- Roof over the top contact of an outdoor drop-out fuse. It backs the spring that presses this contact onto the fuse.
- Datum: the insulator's axis and the top face of its upper tongue.
- Tongue: 31.5 mm wide, ending 85 mm out, with an M8 carriage bolt at 65.5 mm. The hood must not turn on it. A copper strip, 28 x 1.5 mm, lies between the two.
- Spring: 160 mm out, 24.5 mm outside and 19.5 mm inside, its upper end 1.5 mm above the datum face. It pushes up with 96 N, and with 127 N while the latch opens.
- A 6 mm guide pin slides up and down on the spring's axis and tilts by about 3 degrees.
- A flat bracket lies on top as far as 106 mm out, held by two 4 mm rivets at 97 mm, 5.5 mm either side of centre.
- An arc chute stands 25 mm to one side of the centre plane.
- Rain and ice. 20,000 a year.

The spring pushes up 54 mm beyond the end of the bracket on top. A flat strip 36 x 2 mm would see 127 x 54 / (36 x 2² / 6) = 286 MPa there and yield in S235. Folding both sides down makes a channel 22.5 mm high, which is far stiffer from the same sheet.

The sides do two more jobs. At 32 mm apart they key on the 31.5 mm tongue, so one bolt is enough, and they shelter the upper 20 mm of the spring from rain and ice.

A boss pressed 2 mm down seats the spring. It is 19 mm across at its foot, inside the coil's 19.5 mm, so the spring cannot wander. The 7 mm hole in it leaves the guide pin room to tilt.

At 20,000 a year the part is stamped, with inner bend radii of one thickness, then galvanised.

The part in CadQuery (millimetres):

```python
"""Hood."""

import cadquery as cq

BOLT_X = 65.5
CHANNEL_W = 32
BRACKET_T, COPPER_T, HOOD_T = 4, 1.5, 2
SQUARE_HOLE = 9
RIVET_PLAY = 0.2
TUBE_X = 160
HOOD_X, HOOD_END, HOOD_W, HOOD_H = 47, 180, CHANNEL_W + 2 * HOOD_T, 22.5
PLATE_RIVETS = [(97, -5.5), (97, 5.5)]  # they hold the flat bracket on top
HOOD_TOP = COPPER_T + HOOD_T
DECK = HOOD_TOP + BRACKET_T
DISH_D = 15
DISH_H = 2
KEEPER_HOLE = 7


def square_hole(x, z):
    """For the neck of an M8 carriage bolt, DIN 603."""
    return (
        cq.Workplane("XY", origin=(x, 0, z))
        .rect(SQUARE_HOLE, SQUARE_HOLE)
        .extrude(BRACKET_T, both=True)
        .edges("|Z")
        .fillet(0.75)
    )


def channel(width, height, corner_r):
    """A block standing on the hood's lower edge, rounded along the top."""
    return (
        cq.Workplane("XY", origin=(HOOD_X, 0, low))
        .box(HOOD_END - HOOD_X, width, height, centered=(False, True, False))
        .edges("|X and >Z")
        .fillet(corner_r)
    )


top, low, r = HOOD_TOP - HOOD_T / 2, HOOD_TOP - HOOD_H, 1.5 * HOOD_T

outline = (
    cq.Workplane("XZ")
    .polyline([
        (HOOD_X, DECK),
        (HOOD_X, low + 10),
        (HOOD_X + 11, low),
        (HOOD_END - 6, low),
        (HOOD_END, low + 6),
        (HOOD_END, DECK),
    ])
    .close()
    .extrude(HOOD_W, both=True)
    .edges("|Y and (not >Z)")
    .fillet(2)
)

hood = (
    channel(HOOD_W, HOOD_H, r + HOOD_T / 2)
    .cut(channel(CHANNEL_W, HOOD_H - HOOD_T, r - HOOD_T / 2))
    .intersect(outline)
    .cut(square_hole(BOLT_X, top))
)

# a round boss raised from the underside, hollow from above
dish = cq.Workplane(
    obj=cq.Solid.makeCone(
        DISH_D / 2 + DISH_H, DISH_D / 2, DISH_H,
        cq.Vector(TUBE_X, 0, COPPER_T), cq.Vector(0, 0, -1),
    )
)
hood = hood.union(dish).cut(dish.translate((0, 0, HOOD_T)))

result = (
    hood.copyWorkplane(cq.Workplane("XY", origin=(0, 0, HOOD_TOP)))
    .pushPoints(PLATE_RIVETS)
    .hole(4 + RIVET_PLAY)
    .copyWorkplane(cq.Workplane("XY", origin=(TUBE_X, 0, HOOD_TOP)))
    .pushPoints([(0, 0)])
    .hole(KEEPER_HOLE)
)
```
